The drive of a robot carriage hangs on round posts under a steel plate. Its pinion is set to the rack by pushing one post sideways, and this part does the pushing and then holds the setting.

- Datum: the underside of the plate, 15 mm thick, and a line through two 6.6 mm holes in it, 28 mm apart.
- The post is 25.4 mm across and 57 mm long. Its axis lies 38 mm from that line, level with the middle between the holes, and it moves 2 mm either way, square to the line.
- Tooth forces push the post back with up to 1.5 kN.
- A fitter reaches in from the side away from the post.
- Oil mist and some powder. 100 a year.

A fine, lockable push asks for a screw, so the part is a small block that carries one. It is squared on the mill from S235, 19.05 x 44 x 32 mm, and hangs under the plate by two M6 threads, 18 mm deep, at the given 28 mm.

An M8 thread crosses it 22 mm below the plate, between the two M6 holes and clear of both. A long set screw through it meets the post, and a lock nut goes on the fitter's side.

The 1.5 kN tips the block with 1,500 × 0.022 = 33 N m. Over the 9.5 mm from screws to edge that is 3.5 kN for the two M6 screws together, well under their preload.

CAD program (CadQuery, mm):

```python
"""Adjusting block."""

import cadquery as cq

ADJUSTER_HOLES = [(0, -14), (0, 14)]
ADJUSTER, ADJUSTER_SCREW_Z = (19.05, 44, 32), -22

adjuster = (
    cq.Workplane("XY")
    .rect(ADJUSTER[0], ADJUSTER[1])
    .extrude(-ADJUSTER[2])
    .faces(">Z")
    .workplane(origin=(0, 0, 0))
    .pushPoints(ADJUSTER_HOLES)
    .hole(6, 18)
    .faces(">X")
    .workplane(origin=(0, 0, ADJUSTER_SCREW_Z))
    .hole(8)
)

result = adjuster
```
